A robot's wrist head swings on the J5 axis between two cheeks. The left one is yours. It also houses three gears that carry the J6 drive past J5.

Datum: the J5 axis, and your inner face as z = 0, with z outward and x toward the tool. On J5 a bearing, 52 outside, sits at z 1 to 8; its outer ring turns with you. At x 36.75 a fixed idler axle needs a 16 mm seat, z 0 to 10. At x 73.5 a bearing of 30 x 7 starts at z 0. The gears fill z 11 to 23, with tip radii of 16.5, 23.25 and 16.5 mm.

The head's face takes M8 screws at x 84, y ±39 and has 8 mm dowels at y ±26, standing out 9 mm. A round rim on the head begins at x 95. A thin cover closes the outside. The gears run in grease that must be renewable. Worst load at J5: 5.3 kN, briefly. 20 a year.

Three gear centres must stay true while the part carries the head, so it is one block, milled from 7075-T6 plate. All three seats and both dowel holes are made in one set-up.

It is 25 mm thick: a 10 mm floor for the bearings and the axle, then a 15 mm deep room for the gears. The outline wraps a 34 mm radius round J5 and two 10.5 mm lobes round the screws, and ends 0.5 mm short of the head's rim.

The J5 bearing's outer ring turns with the cheek, so its seat is a light press fit. Across J5 about 450 mm² of metal is left, so 5.3 kN gives some 12 MPa.

The M8 heads are sunk 14 mm, to lie under the cover, which six M4 screws hold. Two M8 plug holes lead into the gear room, one at the back and one far along the flank, so that new grease pushes the old out.

CAD program (build123d, mm):

```python
"""Left cheek. Carries the head on the J5 bearing, and houses the three gears that take J6 past J5. Its inner face, the brief's z = 0, lies here at z = 43."""

import math
from collections import namedtuple
from build123d import *

def sin(angle):
    return math.sin(math.radians(angle))


def cos(angle):
    return math.cos(math.radians(angle))


X = Vector(1, 0, 0)
Z = Vector(0, 0, 1)
HANGING = (Align.CENTER, Align.CENTER, Align.MAX)


def level(z, x=0, y=0, way=1):
    return Plane((x, y, z), x_dir=X, z_dir=Z * way)


PITCHES = {3: 0.5, 4: 0.7, 5: 0.8, 6: 1, 8: 1.25, 10: 1.5, 12: 1.75, 16: 2, 20: 2.5}
CLEARANCE = {3: 3.4, 4: 4.5, 5: 5.5, 6: 6.6, 8: 9, 10: 11, 12: 13.5, 16: 17.5, 20: 22}
CAP_HEADS = {3: 5.5, 4: 7, 5: 8.5, 6: 10, 8: 13, 10: 16, 12: 18, 16: 24, 20: 30}
LEAD_IN = 0.5
SNUG, EASY = 0.012, 0.02  # a ball bearing is pressed on one ring only; the other slides in, and floats or is set in retaining compound
Bearing = namedtuple("Bearing", "bore outer width")
B6808 = Bearing(40, 52, 7)
B6903 = Bearing(17, 30, 7)
Gear = namedtuple("Gear", "module teeth width backlash", defaults=[0.15])
CHEEK_PINION, CHEEK_IDLER = Gear(1.5, 20, 12, 0.06), Gear(1.5, 29, 12, 0.06)


def centres(a, b):
    return a.module * (a.teeth + b.teeth) / 2


def pitch_r(gear):
    return gear.module * gear.teeth / 2


def tip(gear):
    return pitch_r(gear) + gear.module


BARREL_LEFT = 42
BOSS_END = 53
SHOULDER_D = 26.5
IDLER_X = centres(CHEEK_PINION, CHEEK_IDLER)
HEAD_SHAFT_X = 2 * IDLER_X
HEAD_BACK = 95
DOWEL_HOLE = 8.02
DOWEL_DEPTH = 12
LEFT_CHEEK_Y = BARREL_LEFT + 1
LEFT_CHEEK_TOP = 68
LEFT_CHEEK_R = 34
LEFT_BOLTS, LEFT_DOWELS, LEFT_COVER_SCREWS = [(84, -39), (84, 39)], [(84, -26), (84, 26)], [(x, s * z) for x, z in ((-21, 21), (34, 33), (88, 17)) for s in (-1, 1)]
BOSS_BEARING_Y = 44
IDLER_SEAT_D = 16
LEFT_PLUG_Y, LEFT_PLUG_ALONG = (BOSS_END + LEFT_CHEEK_TOP) / 2, 72  # grease goes in at the cheek's back, and out that far along its flank


def holes(plane, points, d, depth):
    """Holes that go into the piece from a plane."""
    with Locations(*(plane * Pos(*p) for p in points)):
        Cylinder(d / 2, depth, align=HANGING, mode=Mode.SUBTRACT)


def bore(plane, d, depth, lead_in=LEAD_IN):
    """A seat at the plane's origin, with its lead-in."""
    holes(plane, [(0, 0)], d, depth)
    with Locations(plane.location):
        Cone(d / 2, d / 2 + lead_in, lead_in, align=HANGING, mode=Mode.SUBTRACT)


def core(m):
    return round(m - PITCHES[m] + 0.01, 1)


def tapped(plane, points, m, depth):
    """Blind threads; the drill goes two pitches deeper."""
    holes(plane, points, m, depth)
    holes(plane, points, core(m), depth + 2 * PITCHES[m])


def counterbored(plane, points, m, through, sunk):
    holes(plane, points, CLEARANCE[m], through)
    holes(plane, points, CAP_HEADS[m] + 1.5, sunk)


def grease_way(plane, m, depth):
    """A plug's thread, and the drilled way on into the gear room."""
    holes(plane, [(0, 0)], m, m + 2)
    holes(plane, [(0, 0)], core(m), depth)


def round_hull(lobes, plane=Plane.XY):
    """The outline of a belt round circles (x, y, radius), listed anticlockwise; a negative radius is a hollow."""
    ends = []
    for (x0, y0, r0), (x1, y1, r1) in zip(lobes, lobes[1:] + lobes[:1]):
        a = math.degrees(math.atan2(y1 - y0, x1 - x0) - math.acos((r0 - r1) / math.hypot(x1 - x0, y1 - y0)))
        ends.append(((x0 + r0 * cos(a), y0 + r0 * sin(a)), (x1 + r1 * cos(a), y1 + r1 * sin(a))))
    with BuildSketch(plane) as sketch:
        with BuildLine():
            for (a, b), (c, _) in zip(ends, ends[1:] + ends[:1]):
                Line(a, b)
                TangentArc(b, c, tangent=Vector(b) - Vector(a))
        make_face()
    return sketch.sketch


def radial(r, z, angle=0):
    """A plane on a round piece's side, facing outward."""
    return Plane((r * cos(angle), r * sin(angle), z), x_dir=Z, z_dir=(cos(angle), sin(angle), 0))


def left_cheek_outline(plane):
    return round_hull([(0, 0, LEFT_CHEEK_R), *((x, z, HEAD_BACK - x - 0.5) for x, z in LEFT_BOLTS)], plane)


def cheek_room(plane):
    return round_hull([(0, 0, tip(CHEEK_IDLER) + 1.5), (IDLER_X, 0, tip(CHEEK_IDLER) + 1.6), (HEAD_SHAFT_X, 0, tip(CHEEK_PINION) + 2), (IDLER_X, 0, tip(CHEEK_IDLER) + 1.6)], plane)


def left_plugs():
    (x, z), r = LEFT_BOLTS[1], HEAD_BACK - LEFT_BOLTS[1][0] - 0.5
    flank = math.degrees(math.atan2(z, x) + math.acos((LEFT_CHEEK_R - r) / math.hypot(x, z)))
    return [radial(LEFT_CHEEK_R, LEFT_PLUG_Y, 180), Plane(radial(LEFT_CHEEK_R, LEFT_PLUG_Y, flank).location * Pos(0, LEFT_PLUG_ALONG))]


sole, floor, top, h = level(LEFT_CHEEK_Y, way=-1), level(BOSS_END), level(LEFT_CHEEK_TOP), LEFT_CHEEK_TOP - LEFT_CHEEK_Y
with BuildPart() as part:
    extrude(left_cheek_outline(level(LEFT_CHEEK_Y)), h)
    extrude(cheek_room(floor), h, mode=Mode.SUBTRACT)
    bore(sole, B6808.outer - SNUG, BOSS_BEARING_Y + B6808.width - LEFT_CHEEK_Y)
    bore(level(LEFT_CHEEK_Y, HEAD_SHAFT_X, way=-1), B6903.outer + EASY, B6903.width)
    for x, d in ((0, B6808.outer - 5), (IDLER_X, IDLER_SEAT_D), (HEAD_SHAFT_X, SHOULDER_D)):
        holes(floor, [(x, 0)], d, h)
    counterbored(top, LEFT_BOLTS, 8, h, h - 11)
    holes(sole, LEFT_DOWELS, DOWEL_HOLE, DOWEL_DEPTH)
    tapped(top, LEFT_COVER_SCREWS, 4, 8)
    for plane, depth in zip(left_plugs(), (12, 32)):
        grease_way(plane, 8, depth)

result = part.part
```
